A geared motor drives the melting screw of a pellet printer through one pair of spur gears; this is the gear on the motor's side. The mating wheel has 46 teeth of module 1.5 at 20 degrees and is 12 mm wide, and the two axes are 66 mm apart. The motor's shaft is 12 mm in diameter and stands 11.8 mm out of a 15 mm shoulder that is level with the wheel's lower face. Its key is 4 mm wide and reaches 7.5 mm from the axis. A washer of 18 mm, screwed to the shaft's end, holds the gear on. The round room about it is 69 mm wide. The gear passes up to 28 N m at 44 rpm for days on end, greased and warm. We need 40 a year.

An axis distance of 66 mm at module 1.5 means 88 teeth in all, so this gear has 42. Its tips measure 66 mm and clear the room by 1.5 mm all round. The teeth are thinned by 0.1 mm to leave play, since a warm housing and gears don't grow alike.

It is 12 mm wide like the wheel, and 0.2 mm longer than the shaft's end, so the washer clamps the gear and not the shaft. There is no space for a hub and no need for one.

At 28 N m the teeth carry 889 N, about 130 MPa at the root. The key is the harder case: some 230 MPa on its flank at full torque. C45 bears both, and hardened teeth resist wear over long prints.

The blank is turned and reamed, then hobbed, and the 4 mm keyway is broached to 7.8 mm from the axis. The bore is ground after hardening, which may have moved it.

CAD program (build123d, mm):

```python
"""Motor pinion. Its axis is z, and it stands on the shaft's shoulder at z = 392."""

import math
from build123d import *

GEAR_MODULE = 1.5
PINION_TEETH = 42
GEAR_Z = (392, 404)
BACKLASH = 0.1
SHANK_D = 12
KEY_W = 4
KEYWAY_TO = 7.8
Z = Vector(0, 0, 1)
UP = (Align.CENTER, Align.CENTER, Align.MIN)
CUT = Mode.SUBTRACT


def slab(x, y, z, r=0, mode=Mode.ADD):
    """A block between the given limits, with its upright edges rounded."""
    with BuildSketch(Plane.XY.offset(min(z)), mode=Mode.PRIVATE) as plan:
        with Locations((sum(x) / 2, sum(y) / 2)):
            RectangleRounded(abs(x[1] - x[0]), abs(y[1] - y[0]), r) if r else Rectangle(abs(x[1] - x[0]), abs(y[1] - y[0]))
    extrude(plan.sketch, abs(z[1] - z[0]), mode=mode)


def span(size, middle=0):
    return (middle - size / 2, middle + size / 2)


def disc(d, z, middle=(0, 0), mode=Mode.ADD):
    with Locations((*middle, min(z))):
        Cylinder(d / 2, abs(z[1] - z[0]), align=UP, mode=mode)


def gear_teeth(teeth):
    """Involute spur teeth, 20 degrees, with a tooth on +x."""
    pitch_r, angle = GEAR_MODULE * teeth / 2, math.radians(20)
    base, root, tip = pitch_r * math.cos(angle), pitch_r - 1.25 * GEAR_MODULE, pitch_r + GEAR_MODULE

    def flank(r, side, k):
        roll = math.acos(min(base / r, 1))
        half = (math.pi * GEAR_MODULE / 2 - BACKLASH) / (2 * pitch_r) + math.tan(angle) - angle - math.tan(roll) + roll
        turn = math.tau * k / teeth + side * half
        return (r * math.cos(turn), r * math.sin(turn))

    with BuildSketch(Plane.XY.offset(GEAR_Z[0]), mode=Mode.PRIVATE) as outline:
        with BuildLine():
            for k in range(teeth):
                ThreePointArc(*[flank(r, -1, k) for r in (root, pitch_r, tip)])
                Line(flank(tip, -1, k), flank(tip, 1, k))
                ThreePointArc(*[flank(r, 1, k) for r in (tip, pitch_r, root)])
                Line(flank(root, 1, k), flank(root, -1, k + 1))
        make_face()
    extrude(outline.sketch, GEAR_Z[1] - GEAR_Z[0], dir=Z)


with BuildPart() as gear:
    gear_teeth(PINION_TEETH)
    disc(SHANK_D, GEAR_Z, mode=CUT)
    slab((0, KEYWAY_TO), span(KEY_W), GEAR_Z, mode=CUT)  # keyway, DIN 6885

result = gear.part
```
